Inside a sealed camera head, this part holds the camera module between two pairs of spacers. Datum: the lens axis.

- Spacers: hexagons 4.5 mm across flats with M2.5 studs, 16 mm above and below the axis; one pair behind, one in front.
- Camera: 24 × 24 mm, 30 g, 33 mm long to its lens, with four M2 threads in its back on an 18 mm square. A plug 7.7 × 4.4 mm enters the middle of its back and must stay reachable.
- The window's inner face lies 35.5 mm ahead of the rear spacers' ends; the lens must not touch it.
- Room: 27 mm wide, 21.9 mm above the axis and 24.9 below at mid-width, where the floor is arched to a radius of 19.4 mm; corners of 6.5 mm radius.
- Dry air, light knocks.
- 60 a year.

The length budget settles the thickness: 35.5 mm less the camera's 33 leaves 2.5. A flat plate of 2 mm keeps the lens 0.5 mm off the window, and is ample for 30 g. It is cut from aluminium sheet in one pass, with no bends or threads.

At 25 × 40 mm with 6 mm corners it clears the room by 1 mm a side and goes in straight from behind. The front spacers' studs pass through two 2.7 mm holes into the rear spacers, so the same joint clamps the carrier and continues the stack.

Four 2.4 mm holes take the camera's M2 screws. Between them a window of 14 × 10 mm lets the plug and its wires through, with about 3 mm round the plug for pulling it.

The part in CadQuery (millimetres):

```python
"""Camera carrier."""

import cadquery as cq

CLEAR = {2: 2.4, 2.5: 2.9, 3: 3.4, 4: 4.5, 5: 5.5}  # ISO 273 medium
BOARD_HOLE_D = 2.7
STANDOFF_Z = 16
CARRIER_W, CARRIER_H, CARRIER_T, CARRIER_WINDOW, CAMERA_HOLES = 25, 40, 2, (14, 10), 18
LAMP_BOARD_R = 6

window = (
    cq.Workplane("XY")
    .box(*CARRIER_WINDOW, CARRIER_T, centered=(True, True, False))
    .edges("|Z")
    .fillet(2)
)

result = (
    cq.Workplane("XY")
    .box(CARRIER_W, CARRIER_H, CARRIER_T, centered=(True, True, False))
    .edges("|Z")
    .fillet(LAMP_BOARD_R)
    .cut(window)
    .faces(">Z")
    .workplane(origin=(0, 0, CARRIER_T))
    .pushPoints([(0, -STANDOFF_Z), (0, STANDOFF_Z)])
    .hole(BOARD_HOLE_D)
    .faces(">Z")
    .workplane(origin=(0, 0, CARRIER_T))
    .rarray(CAMERA_HOLES, CAMERA_HOLES, 2, 2)
    .hole(CLEAR[2])
)
```
